- **Job:** closes the front of a warehouse truck's battery bay, between the battery and a mast that moves, and ties the bay's side walls together.
- **Datum:** front edge of the bay's floor plate, on the truck's centreline, at the plate's underside. x points forward, z up.
- **Floor plate:** 50 mm thick, 910 mm wide, behind x = 0.
- **Side walls:** inner faces at y = ±455; they stand to about z = 610 here.
- **Top edge:** a 25 mm square bar will be welded along the back of it, wherever it lies. The closed battery lid ends behind the bar, with its rim at z = 590.
- **Room:** the battery ends at x = -40; the mast comes back to x = 35.
- **Load:** the open lid, under 3 kg, leans on the top edge.
- **Balance:** weight here helps; the load wheels are 914 mm ahead of the datum.
- **Environment:** indoors, dry.
- **Number:** 150 a year.

Nothing here asks for a shaped part. The wall closes a rectangle and carries a lid of a few kilos, so I make it one flat plate of S235, laser cut and welded in.

It is 910 mm wide, to meet both side walls, and starts at the underside of the floor plate, so that it covers that plate's whole 50 mm edge and can be welded above and below. It ends at 585 mm, 5 under the lid's rim and some 25 below the tops of the side walls.

The lid would allow thin sheet. I take 10 mm because weight is welcome here: 910 × 585 × 10 mm is 42 kg, which adds 38 kg m about the load wheels. It fills x = 0 to 10 and leaves 25 mm to the mast. There are no holes or bends, and the bar does the stiffening of the free edge.

The part in FreeCAD (millimetres):

```python
"""Front wall. Drawn about the truck's own origin: the brief's datum lies at x = 555, y = 0, z = 255 here."""

import FreeCAD as App
import Part
from FreeCAD import Vector

wall_y = (455, 470)
floor_z = (255, 305)
front_wall_x = (555, 565)
front_wall_top = 840

plate = Part.makeBox(
    front_wall_x[1] - front_wall_x[0],
    2 * wall_y[0],
    front_wall_top - floor_z[0],
    Vector(front_wall_x[0], -wall_y[0], floor_z[0]),
)

result = plate
Part.show(result)
```
